Output gear and shaft of a hobby servo. Height 0 is the gear's underside.

- Driving pinion: 8 teeth, module 0.75, 22.5°, shift +0.3, 11.4 mm away, 0 to 5.5 mm; above it a wheel of 7.3 mm radius.
- Case wall: 9.05 mm from the axis.
- Bearings 6 × 10 × 3 mm: the lower, 0 to 3 mm, sits on a fixed post; the upper, 9.3 to 12.3 mm, in a fixed housing. Float 0.15 mm.
- Potentiometer shaft from below: 3 mm, flats 1.8 mm apart from 2.8 mm up, facing the pinion at mid travel, top at 6.5 mm; no play allowed.
- Fixed stop posts from radius 5.4 outward, above 5.5 mm, placed for a 3 mm wide stop that points away from the pinion at mid travel.
- Horn: standard 25-tooth spline, 5.9 mm, 13.8 to 17.7 mm, with a 3 × 10 screw down to 8.5 mm. At mid travel its arms stand 45° counterclockwise, seen from above, from the pinion's direction.

Stall: 0.588 N m, with 78 N sideways on the horn at 18.3 mm. 100,000 a year; light.

Gear, shaft, spline and stop are one PA6 moulding, so no joint between them can slip. The wheel has 22 teeth and a tip radius of 8.82 mm, 0.23 mm clear of the wall. Its 5.2 mm face spreads the 70 N tooth force.

The lower bearing's outer ring turns with the gear, in a pocket of 9.98 mm with twelve crush ribs. The upper one slides over a 5.98 mm journal, so the closing cover puts no press force through its balls.

A slot above the pocket takes the potentiometer's flats. Small ribs inside it close to 1.76 mm and remove the play. The lug is 3 mm wide, 2.6 mm high and reaches 7.2 mm.

The horn screw cuts into a 2.4 mm pilot. Round the screw's 3 mm thread the spline's root sees 21 MPa in torsion and 27 MPa in bending, about 45 MPa together at stall. That is at the edge of nylon's yield, leaving the steel screw's help out.

CAD program (CadQuery, mm):

```python
"""Output gear, drawn at its height in the closed servo: its underside, height 0 in the brief, lies at z = 26.1. The driving pinion is toward +x."""

from math import acos, cos, pi, radians, sin, tan
import cadquery as cq

DRAFT = 0.5
RIB_DRAFT = 1.0
EDGE_R = 0.2
LEAD_IN = 0.3
MESH_4 = dict(module=0.75, pressure_angle=22.5, teeth=(8, 22), shift=(0.3, -0.09), addendum=(0.94, 0.85), clearance=(0.3, 0.2), backlash=0.08, wheel_thinning=0)
ROOT_ROUND = 0.4  # in modules
END_FLOAT, GEAR_GAP = 0.15, 0.3  # of the output shaft, and between faces that pass each other
WHEEL_3 = (31.6, 35.1)
WHEEL_4 = (26.1, 31.3)
LUG_W, LUG_R, LUG_H = 3.0, 7.2, 2.6
BEARING = (6, 10, 3)
UPPER_BEARING_Z = WHEEL_3[1] + GEAR_GAP
RING_T, RING_RELIEF = 0.6, 0.15
SEAT_GRIP, SEAT_PLAY = 0.02, 0.02  # on the diameter, of pressed and of sliding seats; ground cores, tuned at first shots
CRUSH_RIBS, CRUSH_R, CRUSH_GRIP = 12, 0.3, 0.1  # ribs in the bearings' pockets, and their interference on the diameter
SPLINE_TEETH, SPLINE_D, SPLINE_ROOT_D = 25, 5.9, 5.4
SPLINE_Z, SHAFT_TOP, SPLINE_CHAMFER = 39.6, 43.8, 0.5
HORN_PILOT, HORN_PILOT_Z = 2.4, 33.9
HORN_ANGLE = 45
POT_PLAY = 0.05
POT_SHAFT = 3.0
POT_FLATS = 1.8
POT_SHAFT_TOP = 32.6
FLAT_RIB_PITCH, FLAT_GRIP = 1.6, 0.04  # the ribs take up the play on the flats, and slide along them with the end float


def level(z):
    return cq.Workplane("XY", origin=(0, 0, z))


def lean(height, angle=DRAFT):
    return height * tan(radians(angle))


def section(points):
    """Half a section, as (radius, z), about the z axis."""
    return cq.Workplane("XZ").polyline(points).close()


def socket(d, mouth, floor, lead=LEAD_IN, draft=0):
    """Half section of a blind hole with a lead-in at its mouth."""
    way = 1 if floor > mouth else -1
    return section([(0, mouth), (d / 2 + lead, mouth), (d / 2, mouth + way * lead), (d / 2 - lean(abs(floor - mouth), draft), floor), (0, floor)])


def polar(r, angle):
    return r * cos(angle), r * sin(angle)


def teeth(z, mesh, member):
    """The pinion (member 0) or wheel (1) of a mesh: involute, with round roots. On +x the pinion has a tooth, the wheel a gap."""
    module, count, shift = mesh["module"], mesh["teeth"][member], mesh["shift"][member]
    alpha, pitch_r = radians(mesh["pressure_angle"]), module * count / 2
    base_r, tip_r = pitch_r * cos(alpha), pitch_r + module * (mesh["addendum"][member] + shift)
    root_r = pitch_r - module * (mesh["addendum"][1 - member] + mesh["clearance"][member] - shift)
    foot_r, step = root_r + module * ROOT_ROUND, 2 * pi / count
    thinning = mesh["backlash"] / 2 + member * mesh["wheel_thinning"]

    def half_angle(r):
        roll = acos(base_r / max(r, base_r))
        return (pi / 2 + 2 * shift * tan(alpha) - thinning / module) / count + tan(alpha) - alpha - tan(roll) + roll

    radii = [foot_r + (tip_r - foot_r) * k / 7 for k in range(8)]
    outline = level(z).moveTo(*polar(foot_r, member / 2 * step - half_angle(foot_r)))
    for k in range(count):
        at = (k + member / 2) * step
        rising = [polar(r, at - half_angle(r)) for r in radii]
        falling = [polar(r, at + half_angle(r)) for r in radii]
        outline = (
            outline.spline(rising[1:], includeCurrent=True)
            .threePointArc(polar(tip_r, at), falling[-1])
            .spline(falling[-2::-1], includeCurrent=True)
            .threePointArc(polar(root_r, at + step / 2), polar(foot_r, at + step - half_angle(foot_r)))
        )
    return outline.close()


def spline(z, turn=0.0):
    step = 2 * pi / SPLINE_TEETH
    tooth = [(SPLINE_ROOT_D, -0.4), (SPLINE_D, -0.12), (SPLINE_D, 0.12), (SPLINE_ROOT_D, 0.4)]
    return level(z).polyline([polar(d / 2, radians(turn) + (k + share) * step) for k in range(SPLINE_TEETH) for d, share in tooth]).close()


def slot(z, margin=0.0):
    """Plan of the potentiometer's slot, widened all round by a margin."""
    plan = (
        cq.Sketch()
        .rect(POT_FLATS + 2 * (POT_PLAY + margin), POT_SHAFT + 2 * (EDGE_R + margin))
        .vertices()
        .fillet(EDGE_R + margin)
    )
    return level(z).placeSketch(plan)


bottom, top = WHEEL_4
bore, outside, width = BEARING
seat_r, shoulder_r, spline_r = (bore - SEAT_PLAY) / 2, bore / 2 + RING_T, SPLINE_D / 2
shoulder_z, floor = UPPER_BEARING_Z - END_FLOAT, bottom + width
gear = teeth(bottom, MESH_4, 1).extrude(top - bottom)

# Shaft, over which the upper bearing slides with the top cover
shaft = section([(0, top), (shoulder_r + lean(shoulder_z - top, RIB_DRAFT), top), (shoulder_r, shoulder_z), (seat_r, shoulder_z),
                 (seat_r, UPPER_BEARING_Z + width), (spline_r + SEAT_PLAY, SPLINE_Z), (0, SPLINE_Z)]).revolve()
gear = gear.union(shaft).union(spline(SPLINE_Z, HORN_ANGLE).extrude(SHAFT_TOP - SPLINE_Z, taper=DRAFT))
gear = gear.cut(section([(spline_r - SPLINE_CHAMFER, SHAFT_TOP), (spline_r, SHAFT_TOP), (spline_r, SHAFT_TOP - 2 * SPLINE_CHAMFER)]).revolve())

# Stop lug, midway between the posts
gear = gear.union(level(top).box(LUG_R, LUG_W, LUG_H, centered=(False, True, False)).translate((-LUG_R, 0, 0)))

# Ribbed pocket of the lower bearing
gear = gear.cut(socket(outside - SEAT_GRIP, bottom, floor).revolve())
gear = gear.union(
    level(floor)
    .polarArray((outside - CRUSH_GRIP) / 2 + CRUSH_R, 0, 360, CRUSH_RIBS)
    .circle(CRUSH_R)
    .extrude(LEAD_IN - width)
)
gear = gear.cut(level(floor).circle(outside / 2 - RING_T).extrude(RING_RELIEF))

# Slot that holds the potentiometer's flats without backlash, with its lead-in, and the pilot hole of the horn screw
mouth, slot_top = floor + RING_RELIEF, POT_SHAFT_TOP + GEAR_GAP
gear = gear.cut(slot(mouth).extrude(slot_top - mouth))
gear = gear.cut(slot(mouth, LEAD_IN).extrude(LEAD_IN, taper=45))
gear = gear.union(
    level(slot_top)
    .rarray(POT_FLATS - FLAT_GRIP + 2 * CRUSH_R, FLAT_RIB_PITCH, 2, 2)
    .circle(CRUSH_R)
    .extrude(mouth + LEAD_IN - slot_top)
)
gear = gear.cut(socket(HORN_PILOT, SHAFT_TOP, HORN_PILOT_Z, draft=DRAFT).revolve())

result = gear
```
